The soft rear half of an exoskeleton's thigh cuff. Angles run one way round the thigh from the middle of the front.
- A stiff plate covers the front, to 56 degrees on each side.
- A strap adjuster's tongue is sewn on the band's outside between 92 and 98 degrees.
- A 38 mm strap is sewn on the outside at the other end. It starts at 248 degrees and leads on to the front.
- A cover panel, up to 88 mm high, is sewn on from 125 to 235 degrees.
- The layers outside the band begin 70.5 mm from the thigh's axis.
- When the device pulls the leg back to front, the band bears 100 N, about 66 N in each strap.
- Worn over thin clothes for hours, with sweat; the wearer sits on its edge. 600 a year.

To carry both seams the band must reach beyond 92 degrees at one end and 248 at the other. I let it run from 86 to 260 degrees, which gives the strap 12 degrees, about 15 mm, to be sewn on. At its middle radius of 68.5 mm that makes a strip 208 mm long.

It is 98 mm high. Spread over 133 mm of thigh width, 100 N then presses with under 0.01 MPa. The 38 mm strap alone would press more than twice as hard.

Padded fabric 4 mm thick is soft enough to follow the thigh, and a flat strip wraps round it without any forming. So it is die-cut, and the outline costs no more than a straight one. I use that for 34 mm corner radii: no sharp corner is left to dig in when the wearer sits.

The model, in build123d:

```python
"""Cuff band.

The origin is the middle of the end at 86 degrees, halfway through the thickness. There X runs along
the band, Y along the thigh and Z outward, so the thigh's axis lies at Z = -68.5.
BAND_SPAN counts the middle of the front as 90 degrees, not 0.
"""

import math
from build123d import *

CUFF_R = 72
CUFF_H = 98
BAND_T = 4
BAND_SPAN = (176, 350)
WEBBING_T = 1.5


def beyond(bends):
    """Where the flat that lies past these bends comes to be."""
    place = Location()
    for at, slant, angle, radius in bends:
        line, half, up = Location((at, 0, 0), (0, 0, slant)), radius * math.radians(abs(angle)) / 2, math.copysign(radius, angle)
        place = place * line * Pos(-half, 0, up) * Rot(0, -angle, 0) * Pos(-half, 0, -up) * line.inverse()
    return place


def round_drum(radius, sweep, start=0):
    """One bend that lays a flat on a drum, from x = start on."""
    return [(start + radius * math.radians(sweep) / 2, 0, -sweep, radius)]


def prism(face, low, high):
    return Solid.extrude(Pos(0, 0, low) * face, (0, 0, high - low))


def curved(face, thickness, radius, up):
    """A flat that lies about x = 0, rolled up or down."""
    inner = radius - thickness / 2

    def seen(edge):
        points = [edge.position_at(k / 16) for k in range(17)]
        points = [Vector(inner * math.sin(p.X / radius), p.Y, -up) for p in points]
        upright = edge.geom_type == GeomType.LINE and min(abs(edge.tangent_at(0).X), abs(edge.tangent_at(0).Y)) < 1e-7
        return Edge.make_line(points[0], points[-1]) if upright else Edge.make_spline(points)

    wires = [Wire([seen(edge) for edge in wire.edges()]) for wire in (face.outer_wire(), *face.inner_wires())]
    axis = Axis((0, 0, up * radius), (0, 1, 0))
    drum = Face.revolve(Edge.make_line((0, -600, up * thickness / 2), (0, 600, up * thickness / 2)).rotate(axis, -80), 160, axis)
    return Solid.thicken(Face(wires[0], wires[1:]).project_to_shape(drum, (0, 0, up))[0], thickness, (0, 0, -up))


def folded(flat, thickness, bends):
    """A sheet about the flat as its middle, bent in turn along x."""
    strip = lambda start, end: Face.make_rect(end - start, 1000).moved(Pos((start + end) / 2, 0))
    within = lambda shape, window: [f for f in (shape & window or Compound([])).faces() if f.area > 0.01]
    parts, rest = [], Sketch(flat.faces())
    for k, (at, slant, angle, radius) in enumerate(bends):
        line, length = Location((at, 0, 0), (0, 0, slant)), radius * math.radians(abs(angle))
        place, up, count = beyond(bends[:k]), math.copysign(1, angle), math.ceil(abs(angle) / 100)
        parts += [place * prism(f, -thickness / 2, thickness / 2) for f in within(rest, line * strip(-1000, -length / 2))]
        for i in range(count):
            middle = length * ((i + 0.5) / count - 0.5)
            turned = line * Pos(-length / 2, 0, up * radius) * Rot(0, -angle * (i + 0.5) / count, 0) * Pos(0, 0, -up * radius)
            for f in within(rest, line * strip(middle - length / count / 2, middle + length / count / 2)):
                parts.append(place * turned * curved((line * Pos(middle, 0)).inverse() * f, thickness, radius, up))
        rest = Sketch(within(rest, line * strip(length / 2, 1000)))
    parts += [beyond(bends) * prism(f, -thickness / 2, thickness / 2) for f in rest.faces()]
    return parts[0].fuse(*parts[1:], tol=1e-3) if parts[1:] else parts[0]


def arc_length(radius, sweep):
    return radius * math.radians(sweep)


def band(length, height, corner, holes=(), hole=0.0):
    """A strip from x = 0 on."""
    with BuildSketch() as sketch:
        RectangleRounded(length, height, corner, align=(Align.MIN, Align.CENTER))
        if holes:
            with Locations(holes):
                Circle(hole / 2, mode=Mode.SUBTRACT)
    return sketch.face()


BAND_ARC = (CUFF_R - WEBBING_T - BAND_T / 2, BAND_SPAN[0], BAND_SPAN[1] - BAND_SPAN[0])
length_of = lambda arc: arc_length(arc[0], arc[2])
bends_of = lambda arc: round_drum(arc[0], arc[2])


def flat_cuff_band():
    return band(length_of(BAND_ARC), CUFF_H, 34)


flat = flat_cuff_band()
thickness = BAND_T
bends = bends_of(BAND_ARC)

with BuildPart() as piece:
    add(folded(flat, thickness, bends))

result = piece.part
```
